- 240 a year, for a patrol robot whose upper body stands on four leaning struts. This part joins one strut to the chassis.
- Datum: the axis of an M10 thread in the chassis; height 0 is the top of the 46 mm round spacer that the part stands on. The thread starts 10 mm lower and is 23 mm deep.
- The strut's level lower end is at height 67. It is 45 mm wide and 23.7 long, centred 34 mm inboard of the axis. It has two upright M6 threads, 13 mm deep, 37.5 mm inboard and 14.5 to each side.
- A round cap, 45 mm across, covers the M10 screw. Its recess is 16.5 mm wide and takes 6 mm of the screw's 10 mm head.
- Load: someone pushes the robot with 250 N, level, at the strut's end.
- Splashes; the part is in plain view.

The strut lands 34 mm inboard of the bolt, so the foot is an L: a 15 mm base under the cap and an upright cheek under the strut. It is milled from a 6061 block in two set-ups, then tumbled and anodised. At this volume a casting tool isn't worth having.

The base ends in a half circle of 45 mm, like the cap. Its counterbore is 4 mm deep, so 6 mm of the bolt's head stands up into the cap's recess.

The cheek is 22 mm thick and 67 high. Two M6 screws come from below through counterbores 22 mm deep, which leaves 45 mm of metal under the heads and lets a 55 mm screw reach 10 mm into the strut. The outer face has an upright cove, and the heel is rounded by 12 mm.

The push bends the cheek with 250 N × 52 mm = 13 N m. Even if only the 7 mm of width clear of bores and cove counted, that is 23 MPa.

The part in build123d (millimetres):

```python
"""Strut foot."""

from build123d import *

SIDES = (-1, 1)
CLEAR = {2.5: 2.9, 3: 3.4, 4: 4.5, 5: 5.5, 6: 6.6, 8: 9, 10: 11}
COUNTERBORE = {3: 6.5, 4: 8, 5: 10, 6: 11, 10: 18}
SKIRT_TOP = 323
FOOT_R = 406
KNEE_R = 372
KNEE_Z = 400
STRUT_W = 45
STRUT_SCREW_IN = 3.5
STRUT_SCREW_SIDE = 14.5
SPACER_H = 10
FOOT_Z = SKIRT_TOP + SPACER_H
FOOT_H, FOOT_T, FOOT_BACK, FOOT_FRONT, FOOT_HEEL_R, FOOT_COVE_D = KNEE_Z - FOOT_Z, 15, -46, -24, 12, 18
FOOT_COVE_X = FOOT_FRONT + 4
FOOT_BOLT_SINK = 4
FOOT_SCREW_SINK = 22
DOWN = (Align.CENTER, Align.CENTER, Align.MAX)
FLIP = Rot(180, 0, 0)


def on(frames, places):
    """Each of the places in each of the frames."""
    frames, places = (v if isinstance(v, list) else [v] for v in (frames, places))
    return [frame * place for frame in frames for place in places]


def raised(places, height):
    return on(places, Pos(0, 0, height))


FOOT_SCREWS = [Pos(KNEE_R - STRUT_SCREW_IN - FOOT_R, s * STRUT_SCREW_SIDE) * FLIP for s in SIDES]


def drill(places, d, depth, above=0):
    with Locations(*raised(places, above)):
        Cylinder(d / 2, depth + above, align=DOWN, mode=Mode.SUBTRACT)


def counterbore(places, m, sink, depth):
    drill(places, CLEAR[m], depth)
    drill(places, COUNTERBORE[m], sink)


def foot_outline():
    with BuildSketch() as outline:
        Rectangle(-FOOT_BACK, STRUT_W, align=(Align.MAX, Align.CENTER))
        Circle(STRUT_W / 2)
    return outline.sketch


def foot_cheek():
    """The plan of the foot's upright part, with the cove in its outer face."""
    with BuildSketch() as outline:
        with Locations((FOOT_BACK, 0)):
            Rectangle(FOOT_FRONT - FOOT_BACK, STRUT_W, align=(Align.MIN, Align.CENTER))
        with Locations((FOOT_COVE_X, 0)):
            Circle(FOOT_COVE_D / 2, mode=Mode.SUBTRACT)
    return outline.sketch


with BuildPart() as foot:
    extrude(foot_outline(), amount=FOOT_T)
    extrude(foot_cheek(), amount=FOOT_H)
    fillet(foot.edges().filter_by(Axis.Y).group_by(Axis.Z)[0].sort_by(Axis.X)[0], FOOT_HEEL_R)
    counterbore([Pos(0, 0, FOOT_T)], 10, FOOT_BOLT_SINK, FOOT_T)  # under the cap
    counterbore(FOOT_SCREWS, 6, FOOT_SCREW_SINK, FOOT_H)

result = foot.part
```
